The wound core of a small outer-rotor motor is a stack of sheets.
- Post: Ø19.92, with a flat 8.96 from the axis that must stop the core from turning. It offers 9.8 of height.
- Magnets: 28 poles turning round the core, on an inner diameter of 42.6. The air gap should be 0.3.
- Winding: 24 coils, one to a tooth, each of 24 turns of 0.425 wire, laid in from outside.
- Speed: 1,200 rpm, so the field alternates at 280 Hz; losses in the iron should be low.
- The sheets must hold together as a stack while it is wound, before it is bonded to the post.
- Motor torque: 0.66 N m at peak.
- For 6,000 motors a year, some 168,000 sheets at 28 to a stack.

At 280 Hz solid iron would heat up, so the core is M270-35A strip, bought insulated. At 0.35 a sheet, 28 make 9.8. Strip that is 5 % off its thickness would shift that by 0.5, so the die stacks by height, within 0.2, and adds or drops a sheet to suit. This number of sheets pays for a progressive die.

The outside is Ø42, which gives the 0.3 gap. The bore is 20 with a flat 9 from the axis, a slip fit that keys on the post. Teeth are 2 wide, joined by a 2.5 rim. A slot holds one side of each of its two neighbouring coils, 48 wires in all: 48 × 0.142 = 6.8 mm² of copper in about 16 mm² of slot, or 42 %, which leaves room for liners and the winding needle. The mouth is 1.3, three wires wide, and the tooth's shoes close the rest towards the magnets. Corners are rounded by 0.2.

Four pegs, Ø1.2 and 0.15 high, lock each sheet into the next. They sit in the rim behind teeth, where there is most metal round them. The first sheet of each stack has none: with pegs it would lock into the stack before it in the die, and they would stand 0.15 out of the core's end. Instead, these four places are pierced right through, at Ø1.2, and the second sheet's pegs lock into the holes. The die has four more punches for this. Since the number of sheets varies, its height control brings them in, for one stroke a stack. The program builds both kinds of sheet; its result is the one with pegs, which makes up 27 of the 28.

CAD program (CadQuery, mm):

```python
"""Stator lamination, and the first sheet of each stack, which has holes in place of pegs."""

from math import cos, radians, sin, sqrt
import cadquery as cq

STATOR_D, STATOR_BORE, STATOR_FLAT = 42, 20, 9
SLOTS, TOOTH_W, SLOT_MOUTH = 24, 2, 1.3
SLOT_ROOT_R, SLOT_TOP_R, SHOE_R = 12.5, 19.8, 20.3
SLOT_CORNER = 0.2
LAMINATION_T = 0.35
INTERLOCKS, INTERLOCK_D, INTERLOCK_H, INTERLOCK_R = 4, 1.2, 0.15, 11.3  # each sheet's pegs lock into the next


def polar(r, angle):
    return r * cos(radians(angle)), r * sin(radians(angle))


def spaced(count, start=0):
    return [start + 360 * k / count for k in range(count)]


def flatted_circle(d, flat):
    """A circle with a flat on its +y side."""
    x = sqrt((d / 2) ** 2 - flat**2)
    return cq.Workplane("XY").moveTo(-x, flat).threePointArc((0, -d / 2), (x, flat)).close()


INTERLOCK_PLACES = [polar(INTERLOCK_R, a) for a in spaced(INTERLOCKS, 45 - 180 / SLOTS)]  # each behind a tooth


def slot_corners():
    """The stator slot on +x, out past the rim."""
    angle = 180 / SLOTS
    dx, dy = polar(TOOTH_W / 2, angle - 90)
    wall = [(x + dx, y + dy) for x, y in (polar(r, angle) for r in (SLOT_ROOT_R, SLOT_TOP_R))]
    side = wall + [(SHOE_R, SLOT_MOUTH / 2), (STATOR_D / 2 + 0.8, SLOT_MOUTH / 2)]
    return [(x, -y) for x, y in side] + side[::-1]


def make_lamination(first=False):
    """The first sheet of a stack is pierced where the others have pegs, so that it doesn't lock into the stack before it."""
    slot = cq.Workplane("XY").polyline(slot_corners()).close().extrude(LAMINATION_T).edges("|Z").fillet(SLOT_CORNER)
    slots = cq.Workplane("XY").polarArray(0, 0, 360, SLOTS).eachpoint(lambda loc: slot.val().moved(loc))
    lamination = (
        cq.Workplane("XY")
        .circle(STATOR_D / 2)
        .extrude(LAMINATION_T)
        .cut(flatted_circle(STATOR_BORE, STATOR_FLAT).extrude(LAMINATION_T))
        .cut(slots)
    )
    if not first:
        pegs = cq.Workplane("XY").pushPoints(INTERLOCK_PLACES).circle(INTERLOCK_D / 2).extrude(-INTERLOCK_H)
        lamination = lamination.union(pegs)
    holes = (
        cq.Workplane("XY", origin=(0, 0, LAMINATION_T))
        .pushPoints(INTERLOCK_PLACES)
        .circle(INTERLOCK_D / 2)
        .extrude(-(LAMINATION_T if first else INTERLOCK_H))
    )
    return lamination.cut(holes)


first_lamination = make_lamination(first=True)  # one to a stack
result = make_lamination()
```
